- This part centres the spring stack of a small slip clutch, above all during assembly, when the springs are still free and nothing else holds the stack. Datum: its underside, z = 0, on the clutch axis.
- Below: a shim ring 12 x 18 mm, in a seat of Ø18.25.
- On it: four disc springs in series, 8.2 x 16 mm, each 0.9 mm high free and 0.65 mm loaded. The lowest stands on its rim. Loaded, the stack must end at z = 3.5 and presses with 131 N.
- Above, in order: a 1.5 mm pressure plate with a Ø8.3 hole, a 1 mm lining with a large bore, and a stainless clutch plate with a Ø8.3 bore, whose centre steps 0.7 mm into the lining.
- In the finished clutch that bore runs from z = 5.3 to 9, then widens; a coupling nose comes down to z = 12.6.
- The clutch plate turns round this part whenever the clutch slips.
- 150 a year, dry, in clean air.

The stack's loaded length fixes the foot: 3.5 - 4 x 0.65 = 0.9 mm thick. At Ø18 it drops into its seat with 0.25 mm of play. The lowest spring's Ø16 rim stands over the shim, so the 131 N pass straight through and don't bend the thin foot.

The post is Ø8, to enter the 8.2 mm springs and the 8.3 mm holes. Its height comes from assembly. Free springs reach 0.9 + 3.6 = 4.5 mm; pressure plate and lining bring that to 7 mm. A post 9 mm high still stands 2.7 mm inside the clutch plate, so springs and plates are centred before the screws pull the stack together. It stays 3.6 mm clear of the coupling nose. A 0.5 mm chamfer leads the parts on.

Stainless steel may turn against the post, so it is phosphor bronze. Post and spring seat are turned in one chucking, and the foot is faced after parting.

The part in build123d (millimetres):

```python
"""Spring guide. Its post stands through the free springs and the pressure plate and into the clutch plate, and keeps them centred until the screws pull the stack together."""

from build123d import *

LEAD_IN = 0.5
SHIM_D = 18
GUIDE_D = 8
GUIDE_H = 9
GUIDE_FOOT_T = 0.9
UP = (Align.CENTER, Align.CENTER, Align.MIN)


def rims(part, d, z):
    """The circular edges of that diameter at that height."""
    return [e for e in part.edges().filter_by(GeomType.CIRCLE) if abs(e.radius - d / 2) < 0.001 and abs(e.arc_center.Z - z) < 0.001]


with BuildPart() as guide:
    Cylinder(SHIM_D / 2, GUIDE_FOOT_T, align=UP)
    Cylinder(GUIDE_D / 2, GUIDE_H, align=UP)
    chamfer(rims(guide, GUIDE_D, GUIDE_H), LEAD_IN)

result = guide.part
```
